A service window in a robot's forearm cover gives access to the cable that crosses the wrist joint. It needs a lid that a fitter can take off with one key.

Datum: the wrist axis is x = 0, with x forward and z up. The cover's outer face is flat here.
- The window runs from x = -84 to -11, and z = ±17.
- The cover has M5 threads at x = -67 and -4, z = ±27.
- A rubber gasket, 1 mm thick and cut to the lid's outline, is squeezed to 0.8 mm.
- A hose guide's foot ends at x = -93; the lid must stay in front of it.
- An air hose slides over this side, so nothing sharp or tall may stand out.

Dust and splashing water must stay out. The lid carries no other load. 1,000 a year.

A flat plate is enough: 96 × 68 mm in 1.5 mm DC01, laser cut, tumbled and powder coated. It has no bends, so it lies flat on the gasket and stands little proud of the cover.

It reaches 8 mm past the window at the rear, 15 at the front and 17 at the sides. The sides are wide because the screws stand there, and each 5.5 mm hole keeps 7 mm from its centre to the edge. The rear edge stops at x = -92, a millimetre in front of the hose guide.

Button-head screws suit the four holes, as the hose can slide over them. Corners are rounded by 6 mm, and tumbling takes off the burrs that would cut it.

The weak spot is the rear edge. It overhangs the last screws by 25 mm, so only the sheet's stiffness presses the gasket there. That edge is to be tested with water.

CAD program (build123d, mm):

```python
"""Wrist lid. Here the wrist axis, the brief's x = 0, lies at x = 860; y points out of the cover, whose outer face is at y = 68."""

import math
from typing import NamedTuple
from build123d import *

CENTRE = (0, 0)
LEAD_IN = 0.5
GASKET_GAP = 0.8
WAYS = {"+X": (1, 0, 0), "-X": (-1, 0, 0), "+Y": (0, 1, 0), "-Y": (0, -1, 0), "+Z": (0, 0, 1), "-Z": (0, 0, -1)}


def point(axis, level, spot=CENTRE):
    """The point at a level along an axis; spot holds its other two coordinates."""
    xyz = list(spot[:2])
    xyz.insert("XYZ".index(axis[-1]), level)
    return Vector(*xyz)


def seat(side, level, spot=CENTRE):
    """A place on a face that looks toward side, with its Z pointing out of that face."""
    return Plane(point(side, level, spot), (0, 1, 0) if side[1] == "X" else (1, 0, 0), WAYS[side]).location


def seats(side, level, spots):
    return [seat(side, level, spot) for spot in spots]


def both_sides(spots):
    return [(u, way * v) for u, v in spots for way in (1, -1)]


def oblong(u0, u1, v0, v1, r=0):
    return [(u0, v0, r), (u1, v0, r), (u1, v1, r), (u0, v1, r)]


def corner_ways(corners):
    """Each corner (u, v, radius) with the directions to the one before and the one after."""
    spots = [Vector(*c[:2]) for c in corners]
    for k, at in enumerate(spots):
        yield at, corners[k][2], (spots[k - 1] - at).normalized(), (spots[(k + 1) % len(spots)] - at).normalized()


def outline(axis, level, corners):
    """A sketch across an axis: a polygon of (u, v, radius) corners."""
    arcs = []
    for at, r, back, on in corner_ways(corners):
        half = math.acos(max(back.dot(on), -1)) / 2
        arc = [at + back * (r / math.tan(half)), at + (back + on).normalized() * (r / math.sin(half) - r), at + on * (r / math.tan(half))] if r else [at]
        arcs.append([point(axis, level, (p.X, p.Y)) for p in arc])
    edges = []
    for arc, following in zip(arcs, arcs[1:] + arcs[:1]):
        edges += [Edge.make_three_point_arc(*arc)] if len(arc) == 3 else []
        edges.append(Edge.make_line(arc[-1], following[0]))
    return Face(Wire(edges))


def half_section(profile):
    """The sketch of a round piece, from (diameter, z) or (diameter, z, radius) corners."""
    return outline("Y", 0, [(p[0] / 2, p[1], p[2] if len(p) == 3 else 0) for p in profile])


def prism(axis, start, end, corners):
    return Solid.extrude(outline(axis, start, corners), point(axis, end - start))


PITCH = {3: 0.5, 4: 0.7, 5: 0.8, 6: 1, 8: 1.25, 10: 1.5, 12: 1.75, 20: 2.5}
CLEARANCE = {3: 3.3, 4: 4.5, 5: 5.5, 6: 6.6, 8: 9, 10: 11, 12: 13.5}
COUNTERBORE = {3: 6.5, 4: 8, 5: 9.5, 6: 11, 8: 15, 10: 18, 12: 20}
DRILL_POINT = 140
RAMP = 30  # degrees, of the lead-in for an O-ring that goes in unseen
FIT, SEAL = "H7", "H8"
LEAD_INS = {FIT: LEAD_IN, SEAL: 1}  # a seal's bore is to DIN 3760


class Holes(NamedTuple):
    """Like holes, one at each place. steps: (diameter, depth[, FIT or SEAL]) from the mouth inward; kind says how the last step is cut."""
    kind: str
    places: list
    steps: tuple
    pitch: float = 0

    def within(self, place):
        return self._replace(places=[place.inverse() * p for p in self.places])

    @property
    def tap_drill(self):
        d, depth = self.steps[-1]
        return round((d - self.pitch) * 20) / 20, depth + 3 * self.pitch

    def solids(self):
        if self.kind == "spigot":
            (d, depth), (outer, _) = self.steps
            profile = [(d - 2 * LEAD_IN, 0), (outer, 0), (outer, -depth), (d, -depth), (d, -LEAD_IN)]
        elif self.kind == "ramp":
            (d, depth), = self.steps
            profile = [(0, 0), (d + 2 * depth * math.tan(math.radians(RAMP)), 0), (d, -depth), (0, -depth)]
        else:
            profile, top = [(0, 0)], 0
            for d, depth, *fit in (*self.steps, *([self.tap_drill] if self.kind == "tap" else [])):
                profile += [*([(d + 2 * LEAD_INS[fit[0]], -top), (d, -top - LEAD_INS[fit[0]])] if fit else [(d, -top)]), (d, -depth)]
                top = depth
            profile.append((0, -top - (self.kind not in ("bore", "skim")) * d / 2 / math.tan(math.radians(DRILL_POINT / 2))))
        tool = Solid.revolve(half_section(profile), 360, Axis.Z)
        return [place * tool for place in self.places]

    def threads(self):
        d, depth = self.steps[-1]
        return [{"male": False, "d": d, "pitch": self.pitch, "from": list(p.position), "to": list((p * Pos(0, 0, -depth)).position)} for p in self.places]


def drilled(places, *steps):
    return Holes("drill", places, steps)


def tapped(places, *steps, pitch=0):
    return Holes("tap", places, steps, pitch or PITCH[steps[-1][0]])


def raised(places, by):
    return [p * Pos(0, 0, by) for p in places]


class Screws(NamedTuple):
    """Screws whose heads bear at places and pass through grip before their thread bites."""
    size: int
    length: int
    places: list
    grip: float
    sunk: float = 0
    standard: str = "ISO4762"
    lock: str = "thread lock"

    def clear(self, through=0):
        steps = [(COUNTERBORE[self.size], self.sunk)] * bool(self.sunk) + [(CLEARANCE[self.size], self.sunk + (through or self.grip) + 1)]
        return drilled(raised(self.places, self.sunk), *steps)

    def nut_hole(self, sheet=2):
        return drilled(raised(self.places, -self.grip), (CLEARANCE[self.size], sheet + 1))

    def nuts(self, sheet=2):
        return [place * Rot(180, 0, 0) for place in raised(self.places, -self.grip - sheet)]

    def thread(self, deeper=0):
        return tapped(raised(self.places, 0.5 - self.grip), (self.size, 0.5 + self.length - self.grip + math.ceil(2 * PITCH[self.size]) + deeper))


def buttons(size, length, places, grip):
    return Screws(size, length, places, grip, standard="ISO7380")


def machine(cuts):
    """Takes the features out of the piece that is being built."""
    for cut in cuts:
        add(cut.solids(), mode=Mode.SUBTRACT)


class Sheet(NamedTuple):
    place: Location
    thickness: float
    corners: list
    flaps: tuple = ()
    windows: tuple = ()


def fold(sheet):
    """Adds a panel, and each of its flanges with its bend, to the piece that is being built."""
    add(sheet.place * prism("Z", 0, sheet.thickness, sheet.corners))
    for window in sheet.windows:
        add(sheet.place * prism("Z", 0, sheet.thickness, window), mode=Mode.SUBTRACT)
    for flap in sheet.flaps:
        edge = outline("Y", 0, oblong(-flap.width / 2, flap.width / 2, 0, sheet.thickness))
        add(sheet.place * flap.hinge * Solid.revolve(edge, abs(flap.angle), Axis((0, 0, flap.pivot(sheet.thickness)), (flap.angle, 0, 0))))
        fold(Sheet(sheet.place * flap.folded(sheet.thickness), sheet.thickness, flap.corners, flap.flaps))


MOTOR_COVER_Y = 68
LID_SPOTS, COVER_BOSS_SPOTS = (both_sides([(x, 27) for x in row]) for row in ((793, 856), (730,)))
LID_SCREWS = buttons(5, 8, seats("+Y", MOTOR_COVER_Y + GASKET_GAP + 1.5, LID_SPOTS), GASKET_GAP + 1.5)
WRIST_LID = Sheet(seat("-Y", MOTOR_COVER_Y + GASKET_GAP + 1.5), 1.5, oblong(768, 864, -34, 34, 6))
WRIST_LID_CUTS = [LID_SCREWS.clear()]
sheet = WRIST_LID
cuts = WRIST_LID_CUTS

with BuildPart() as plate:
    fold(sheet)
    machine(cuts)

result = plate.part
```
